- Covers the inner side of a mechanical knee on the left leg, so that trousers and skin do not rub on a turning axle head.
- Datum: the axle's centre on the knee body's flat inner face. Forward and up are positive.
- A bush flange 23 mm across and the axle's 19 mm head stand 2.3 mm proud of that face, and the head turns.
- The body's outline runs round a 15 mm radius at the datum and a 20 mm radius at 26 forward, 7 down. Below, it narrows to the tube through two hollows of 6 mm radius, about 6 back, 25 down and 24 forward, 36 down. Its edges are rounded by 3 mm. A window goes right through it, from 15 to 34 forward and from 3 up to 19 down.
- M3 threads, 7 mm deep, are at 39 forward, 8 down and at 9 forward, 19 down.
- An 18 mm tube, its axis 9 forward, begins 35 mm below the datum and stands slightly proud of the face.
- No load but knocks from the other knee. Keep within 5 mm of the face.
- 100 a year, no moulds.

It carries nothing, has a pocket and is wanted a hundred times a year, so I print it from PA12 powder.

The plate is 3.5 mm thick. A round pocket, 23.6 mm across and 2.6 mm deep, clears the flange by 0.3 mm all round and the turning head by 0.3 mm in depth. That leaves 0.9 mm over the head, enough for a cover.

The outline stays 2 mm inside the body's round ends, and it closes the window. Its lower end is at 34 mm, 1 mm short of the tube. The edge that faces the other leg is rounded by 1.5 mm.

A straight rear edge would hang 0.8 mm over the body's rounded edge at the rear neck, about 22 mm below the datum, and trousers could catch under it. So the rear edge is hollowed to an 8 mm radius about the point 6 mm back and 25 mm down, which keeps it 2 mm inside the body there too.

Two countersunk M3 screws lie in the face, because a raised head would tear cloth.

The model, in OpenSCAD:

```openscad
// Left knee cover.

$fn = 96;
eps = 0.01;

CLEAR = 3.4;  // M3
SUNK_HEAD = 6.72;  // ISO 10642 M3
BUSH_FLANGE = 1;  // thickness of the bush's flange
KNEE_T = 17;
KNEE_R = 15;
KNEE_LOBE = [26, -7, 20];
KNEE_NECK = [-6, -25, -6];  // the hollow at the body's rear
SHANK_AHEAD = 9;
SHANK_BELOW = 35;
KNEE_BUSH_FLANGE = 23;
AXLE_HEAD = [19, 1.2];
COVER_T = 3.5;
COVER_INSET = 2;
COVER_SCREWS = [[39, -8], [9, -19]];
COVER_FILLET = 1.5;

// keeps the rear edge inside the body; a negative radius is a hollow
circles = [  // anticlockwise: x, y, radius
    [0, 0, KNEE_R - COVER_INSET],
    [KNEE_NECK[0], KNEE_NECK[1], KNEE_NECK[2] - COVER_INSET],
    [SHANK_AHEAD, 7 - SHANK_BELOW, 6],
    [KNEE_LOBE[0], KNEE_LOBE[1], KNEE_LOBE[2] - COVER_INSET]
];

function polar(radius, degrees) = radius * [cos(degrees), sin(degrees)];

// The outward direction, in degrees, of the line that leaves one circle (x, y, radius) for the next, anticlockwise.
function tangent(first, second) =
    let (dx = second[0] - first[0], dy = second[1] - first[1])
    atan2(dy, dx) - acos((first[2] - second[2]) / norm([dx, dy]));

// The outline, moved inward by inset; every inset gives the same number of points.
function outline(inset) = [
    for (i = [0:3])
        let (
            c = circles[i],
            start = tangent(circles[(i + 3) % 4], c),
            end = tangent(c, circles[(i + 1) % 4]),
            turn = (end - start + 540) % 360 - 180,
            steps = ceil(abs(turn) * $fn / 360)
        )
        for (k = [0:steps])
            [c[0], c[1]] + polar(c[2] - inset, start + turn * k / steps)
];

// The plate, with its outer edge rounded.
module plate() {
    quarter = $fn / 4;
    levels = [  // inset, height
        [0, 0],
        for (k = [0:quarter])
            let (a = 90 * k / quarter)
            [COVER_FILLET * (1 - cos(a)), COVER_T - COVER_FILLET * (1 - sin(a))]
    ];
    n = len(outline(0));
    top = len(levels) - 1;
    polyhedron(
        points = [for (level = levels) for (p = outline(level[0])) [p[0], p[1], level[1]]],
        faces = [
            [for (i = [0:n - 1]) i],
            for (j = [0:top - 1]) for (i = [0:n - 1])
                let (next = (i + 1) % n)
                [j * n + i, (j + 1) * n + i, (j + 1) * n + next, j * n + next],
            [for (i = [n - 1:-1:0]) top * n + i]
        ],
        convexity = 4
    );
}

module countersunk_hole() {
    translate([0, 0, -eps])
        cylinder(h = COVER_T + 2 * eps, d = CLEAR);
    translate([0, 0, COVER_T - SUNK_HEAD / 2])
        cylinder(h = SUNK_HEAD / 2 + eps, r1 = 0, r2 = SUNK_HEAD / 2 + eps);
}

// The black inner face, over the axle's head.
//
// The origin is on the axle in the middle of the knee body's thickness, 8.5 mm outward from the datum on its inner face.
// Forward is -y, up is +z and inward is -x.
module left_knee_cover() {
    translate([-KNEE_T / 2, 0, 0])
        rotate([90, 0, -90])  // drawn forward and up; its normal points inward
            difference() {
                plate();
                translate([0, 0, -eps])
                    cylinder(h = BUSH_FLANGE + AXLE_HEAD[1] + 0.4 + eps, r = KNEE_BUSH_FLANGE / 2 + 0.3);
                for (p = COVER_SCREWS)
                    translate(p)
                        countersunk_hole();
            }
}

left_knee_cover();
```
